This is the part that the user turns to close a two-port cap on a laboratory solvent bottle. It carries a ported insert that must stand still meanwhile. Heights are from the top face of the insert's flange, which the collar presses down.

- Insert, pushed in from below: flange 34.6 mm across; above it a 24.7 mm journal, then a round bead 25.7 mm across and 2.2 mm thick, centred at +3.75 mm. The bead must snap through and keep the collar captive, free to turn, with 0.5 to 1 mm of axial play.
- Bottle: 38-430 neck, 37.2 mm over the thread, pitch 4.23 mm. Rim at −5, thread start at −12, shoulder at −29 mm. The standard cap thread is 37.6 mm, with crests at 35.2 mm.
- Shut within two turns of first catch.
- Hand torque up to 2.5 N m, often with damp gloves.
- At most 50 mm across.
- 4 to 40 °C, solvent vapour, alcohol wipes.
- 10,000 a year at low unit cost.

Two things set the inside: the turns to close and the snap over the bead. The collar is injection moulded in polypropylene, which stands alcohol and suits the volume.

The thread starts 8 mm above the mouth, at −19 mm, so the cap shuts in (19 − 12) / 4.23 = 1.65 turns. Below it, a plain skirt 39.6 mm across clears the neck's thread. The mouth ends at −27 mm, 2 mm above the shoulder. The threaded bore is drawn at 37.6 mm, with the thread called out.

The top wall is 2.2 mm thick, which leaves about 0.8 mm of axial play. Its 25.1 mm opening overlaps the bead by 0.3 mm a side and clears the journal by 0.2. A 30 degree lead-in below helps the bead through.

Outside, 30 rounded ribs give grip and also hold the part while the threaded core unscrews. Walls are 2 to 3 mm, apart from the lead-ins at the mouth and the opening. The outside has 1.2 degrees of draft and is 44 mm across at the mouth.

The part in CadQuery (millimetres):

```python
"""Collar, mouth down. Its origin is the middle of the mouth, 27 mm below the flange's top face when the collar presses on it."""

from math import radians, tan
import cadquery as cq

COLLAR_D, COLLAR_H, BAND_H, COLLAR_DRAFT = 44, 29.2, 9.5, 1.2
RIBS, RIB_H, RIB_R_FOOT, RIB_R_TOP, RIB_PHASE = 30, 0.6, 1, 0.85, 8.5
RIB_SETBACK = 0.05  # crests just inside the band's edge
TOP_WALL, OPENING_D, OPENING_LEAD, LEAD_ANGLE = 2.2, 25.1, 1, 30
CAP_THREAD_D = 37.6
SKIRT_D, SKIRT_H, SKIRT_DRAFT = 39.6, 8, 1  # plain bore under the thread, so that the cap shuts within two turns
MOUTH_D, MOUTH_LEAD, CEILING_R = 40.8, 0.8, 1


def slope(degrees):
    return tan(radians(degrees))


CEILING = COLLAR_H - TOP_WALL


def collar_r(z):
    """Radius of the collar's outside at height z."""
    return COLLAR_D / 2 - z * slope(COLLAR_DRAFT)


thread_r, opening_r, skirt_r = CAP_THREAD_D / 2, OPENING_D / 2, SKIRT_D / 2
skirt_top = SKIRT_H - (skirt_r - thread_r) * slope(LEAD_ANGLE)
rib = (
    cq.Workplane("XY")
    .workplane(offset=BAND_H)
    .moveTo(RIB_R_FOOT + RIB_SETBACK - collar_r(BAND_H), 0)
    .circle(RIB_R_FOOT)
    .workplane(offset=COLLAR_H - BAND_H)
    .moveTo(RIB_R_TOP + RIB_SETBACK - collar_r(COLLAR_H), 0)
    .circle(RIB_R_TOP)
    .loft()
)
ribs = (
    cq.Workplane("XY")
    .polarArray(0, RIB_PHASE, 360, RIBS)
    .eachpoint(lambda loc: rib.val().moved(loc))
)

# Smooth band, and the ribbed wall above it
collar = (
    cq.Workplane("XZ")
    .polyline([
        (0, 0), (collar_r(0), 0), (collar_r(BAND_H), BAND_H), (collar_r(BAND_H) - RIB_H, BAND_H),
        (collar_r(COLLAR_H) - RIB_H, COLLAR_H), (0, COLLAR_H),
    ])
    .close()
    .revolve(360, (0, 0, 0), (0, 1, 0))
    .union(ribs)
)

# Plain skirt, threaded bore, and the opening with a lead-in for the bead
bore = (
    cq.Workplane("XZ")
    .moveTo(0, 0)
    .lineTo(MOUTH_D / 2, 0)
    .lineTo(skirt_r + (skirt_top - MOUTH_LEAD) * slope(SKIRT_DRAFT), MOUTH_LEAD)
    .lineTo(skirt_r, skirt_top)
    .lineTo(thread_r, SKIRT_H)
    .lineTo(thread_r, CEILING - CEILING_R)
    .tangentArcPoint((thread_r - CEILING_R, CEILING), relative=False)
    .lineTo(opening_r + OPENING_LEAD * slope(LEAD_ANGLE), CEILING)
    .lineTo(opening_r, CEILING + OPENING_LEAD)
    .lineTo(opening_r, COLLAR_H)
    .lineTo(0, COLLAR_H)
    .close()
    .revolve(360, (0, 0, 0), (0, 1, 0))
)

result = collar.cut(bore)
```
